Five million times a year, a disposable syringe filter needs an outlet half that carries a 25 mm filter disc, 0.15 mm thick and open over 22.6 mm, and leads the filtrate into a needle or line. Heights count from the filter's inlet mouth: the PVC inlet half, 29 mm across, has a dry stop at 9.4 mm and inside it a groove with its floor at 8.75 mm, between a wall 28.1 mm across and a 10° cone, 25.68 mm across there and ending at 9.3 mm. The needle's hub follows ISO 80369-7 (socket mouth 4.270 to 4.315 mm, 6 % taper; lugs 7.73 to 7.83 mm across) and pulls with 35 N, under 5.2 bar of water with burst above 15.6 bar; our shop forms inside threads to a pitch of 0.3 times their diameter at most.

Pressure pushes the filter disc onto this half, so its face is a support: concentric ribs 0.2 mm wide, with grooves of 0.4 mm between them. Eight channels drain the grooves, and four of them deepen to 1.2 mm and open into the bore's side.

A 0.12 mm bead round the open area melts into the disc's edge and seals it. The seat, 25.2 mm across, centres the disc.

PVC welds to the PVC inlet half. The tongue enters its groove, fuses on the cone and the floor, and has a 0.4 mm energy director to start the melt.

Injection moulding forms it all, with a core that unscrews from the collar; four outside ribs hold the piece meanwhile. The nozzle is 3.97 mm at its tip and stands 2.6 mm beyond the collar.

The thread has the standard's 8.0 mm root and 7.0 mm crests, but the shop's limit makes its pitch 2.4 mm, not 2.5. Its ridges are 0.5 mm high: at 0.1 mm they would end 7.8 mm across, where lugs of 7.73 to 7.83 mm slip past or barely catch. At 7.0 mm they overlap even the smallest lugs by 0.36 mm a side. Fit with standard hubs must be tried.

The model, in build123d:

```python
"""Outlet half."""

from functools import cache
from math import ceil, radians, tan
from build123d import *

BODY_D, LENGTH = 29, 23
SEAM = 9.4
RIM_TOP = 10.9
RIM_DRAFT = 2
FACE = 11.7  # raised face of the outlet half; the welding tool bears on the flat ring round it
FACE_FOOT_D, FACE_TOP_D = 26.5, 26
EDGE_R, BLEND_R = 0.15, 0.35
TAPER = 0.06
STARTS = 2
FLANK = 25
SUNK = 0.2  # how deep the thread is rooted in the collar's wall
TIP_D, TIP_R, BORE_TIP_D = 3.97, 0.4, 1.9
BORE_ROOT_D = 1.6
COLLAR_FLOOR, COLLAR_TOP = 12.5, 20.4
COLLAR_FOOT_D, COLLAR_TOP_D = 10.4, 10.1
RIBS, RIB_R, RIB_TOP = 4, 0.45, 20.3
RIB_FOOT_SPAN, RIB_TOP_SPAN = 12.7, 10.9
RIB_FOOT_W, RIB_TOP_W = 1.6, 1.4
THREAD_D, CREST_D, CREST_W = 8, 7, 0.5
COLLAR_PITCH = 2.4  # the standard has 2.5, but the mould forms 0.3 x THREAD_D at most
THREAD_START = 10  # where the helix crosses +X, below the collar's floor
MEMBRANE_D = 25
OPEN_D = 22.6
SEAT_D, SEAT_DRAFT, OUTLET_LAND = 25.2, 10, 9.55
BEAD_R, BEAD_H = 1, 0.12  # the sealing bead melts into the pores
RINGS, RING_PITCH = 16, 0.6
GROOVE_W, CHANNELS, CHANNEL_W = 0.4, 8, 0.5
GROOVE_DEPTH, GROOVE_FLANK = 0.25, 60
CHANNEL_DEPTH, CHANNEL_DRAFT = 0.4, 5
THROAT_D, THROAT_DEPTH = 12, 1.2  # under the collar four channels deepen, and open into the side of the bore
RING_RADII = [(OPEN_D - GROOVE_W) / 2 - k * RING_PITCH for k in range(RINGS)]
BORE_FOOT = OUTLET_LAND + CHANNEL_DEPTH
TONGUE_END = 8.75
WELL_W = 0.3
LIP_W = 0.4
WELL_DRAFT = 5
DIRECTOR_D, DIRECTOR_W, DIRECTOR_H = 26.8, 0.5, 0.4
ON_FLOOR = (Align.CENTER, Align.CENTER, Align.MIN)


def lean(length, angle):
    return length * tan(radians(angle))


def corners(section, *points):
    return [section.vertices().sort_by_distance((r, z, 0))[0] for r, z in points]


def seat_radius(z):
    return SEAT_D / 2 + lean(OUTLET_LAND - z, SEAT_DRAFT)


def drafted_wall(r, top=SEAM, floor=TONGUE_END):
    """The (r, z) points at the top and at the foot of a drafted wall beside the weld."""
    return (r, top), (r - lean(top - floor, WELL_DRAFT), floor)


def helical_ridge(section, lead, turns):
    """A right-hand thread ridge that climbs from its (r, z) section."""
    r, z = section[0]
    with BuildPart() as ridge:
        with BuildLine():
            Helix(lead, turns * lead, r, center=(0, 0, z))
        with BuildSketch(Plane.XZ):
            Polygon(*section, align=None)
        sweep(is_frenet=True)
    return ridge.part


@cache
def passages():
    """The room beside the membrane, from z = 0 upward: ring grooves that drain by channels to the centre."""
    outermost, collector = RING_RADII[0], RING_RADII[-1]
    with BuildPart() as room:
        with BuildSketch(Plane.XZ):
            with Locations([(r, 0) for r in RING_RADII[:-1]]):
                Trapezoid(GROOVE_W, GROOVE_DEPTH, GROOVE_FLANK, align=(Align.CENTER, Align.MIN))
            with Locations((collector, 0)):
                Trapezoid(CHANNEL_W, CHANNEL_DEPTH, 90 - CHANNEL_DRAFT, align=(Align.CENTER, Align.MIN))
        revolve()
        with BuildPart():
            with BuildSketch():
                # Every second channel ends in the collector ring, so that the membrane is carried over the bore
                for start, angle in ((0, 0), (collector, 360 / CHANNELS)):
                    with PolarLocations(start, CHANNELS // 2, angle):
                        Rectangle(outermost - start, CHANNEL_W, align=(Align.MIN, Align.CENTER))
            extrude(amount=CHANNEL_DEPTH, taper=CHANNEL_DRAFT)
    return room.part


def throat():
    """The deep ends of the outlet's four long channels, from z = 0 upward."""
    with BuildPart() as slots:
        with BuildSketch():
            Rectangle(THROAT_D, CHANNEL_W)
            Rectangle(CHANNEL_W, THROAT_D)
        extrude(amount=THROAT_DEPTH, taper=CHANNEL_DRAFT)
        Cone(THROAT_D / 2, RING_RADII[-1], THROAT_DEPTH, align=ON_FLOOR, mode=Mode.INTERSECT)
    return slots.part


def bore():
    with BuildPart() as room:
        with Locations((0, 0, BORE_FOOT)):
            Cone(BORE_ROOT_D / 2, BORE_TIP_D / 2, LENGTH - BORE_FOOT, align=ON_FLOOR)
    return room.part


def collar_room():
    """The inside of the lock collar, with its thread's two ridges."""
    root, inner, z = THREAD_D / 2 + SUNK, CREST_D / 2, THREAD_START
    top, foot = (CREST_W / 2 + lean(r - CREST_D / 2, FLANK) for r in (inner, root))
    section = [(inner, z + top), (inner, z - top), (root, z - foot), (root, z + foot)]
    ridge = helical_ridge(section, STARTS * COLLAR_PITCH, 1 / STARTS)
    with BuildPart() as room:
        with BuildSketch(Plane.XY.offset(COLLAR_FLOOR)):
            Circle(THREAD_D / 2)
        extrude(amount=LENGTH - COLLAR_FLOOR)
        with Locations([(0, 0, k * COLLAR_PITCH) for k in range(ceil((COLLAR_TOP - THREAD_START) / COLLAR_PITCH))]):
            with PolarLocations(0, STARTS):
                add(ridge, mode=Mode.SUBTRACT)
    return room.part


def collar_rib():
    """A grip rib on +X; the ribs also hold the piece while the thread's core unscrews."""
    with BuildPart() as rib:
        for z, span, width in ((FACE, RIB_FOOT_SPAN, RIB_FOOT_W), (RIB_TOP, RIB_TOP_SPAN, RIB_TOP_W)):
            with BuildSketch(Plane.XY.offset(z)):
                with Locations((THREAD_D / 2, 0)):
                    RectangleRounded((span - THREAD_D) / 2, width, RIB_R, align=(Align.MIN, Align.CENTER))
        loft(ruled=True)
        fillet(rib.edges().group_by(Axis.Z)[-1], EDGE_R)
    return rib.part


rim_edge = (BODY_D / 2 - lean(RIM_TOP - SEAM, RIM_DRAFT), RIM_TOP)
face_foot, face_edge, collar_foot = (FACE_FOOT_D / 2, RIM_TOP), (FACE_TOP_D / 2, FACE), (COLLAR_FOOT_D / 2, FACE)
collar_edge = (COLLAR_TOP_D / 2, COLLAR_TOP)
nozzle_foot, tip = ((TIP_D + TAPER * (LENGTH - COLLAR_FLOOR)) / 2, COLLAR_FLOOR), (TIP_D / 2, LENGTH)
seat_corner, seat_mouth = ((seat_radius(z), z) for z in (OUTLET_LAND, TONGUE_END))
tongue_root, tongue_edge = drafted_wall(BODY_D / 2 - LIP_W - WELL_W)
director = [((DIRECTOR_D - DIRECTOR_W) / 2, TONGUE_END), (DIRECTOR_D / 2, TONGUE_END - DIRECTOR_H),
            ((DIRECTOR_D + DIRECTOR_W) / 2, TONGUE_END)]
with BuildPart() as half:
    # Seat with its bead, weld tongue, disc and collar
    with BuildSketch(Plane.XZ) as section:
        Polygon((0, OUTLET_LAND), seat_corner, seat_mouth, *director, tongue_edge, tongue_root, (BODY_D / 2, SEAM),
                rim_edge, face_foot, face_edge, collar_foot, collar_edge, (0, COLLAR_TOP), align=None)
        fillet(corners(section, rim_edge, face_foot, collar_edge, seat_corner, seat_mouth, tongue_root), EDGE_R)
        fillet(corners(section, face_edge), BLEND_R)
        with Locations(((OPEN_D + MEMBRANE_D) / 4, OUTLET_LAND - BEAD_H + BEAD_R)):
            Circle(BEAD_R)
    revolve()
    with PolarLocations(0, RIBS):
        add(collar_rib())
    face = half.faces().filter_by(Plane.XY).filter_by_position(Axis.Z, FACE - EDGE_R, FACE + EDGE_R)[0]
    fillet(face.inner_wires().edges(), BLEND_R)
    add(collar_room(), mode=Mode.SUBTRACT)
    # Nozzle, its bore, and the passages that lead to it
    with BuildSketch(Plane.XZ) as section:
        Polygon((0, FACE), (CREST_D / 2 - SUNK, FACE), (CREST_D / 2 - SUNK, COLLAR_FLOOR), nozzle_foot, tip, (0, LENGTH), align=None)
        fillet(corners(section, nozzle_foot), EDGE_R)
        fillet(corners(section, tip), TIP_R)
    revolve()
    add(bore(), mode=Mode.SUBTRACT)
    with Locations((0, 0, OUTLET_LAND)):
        add(passages(), mode=Mode.SUBTRACT)
        add(throat(), mode=Mode.SUBTRACT)

result = half.part
```
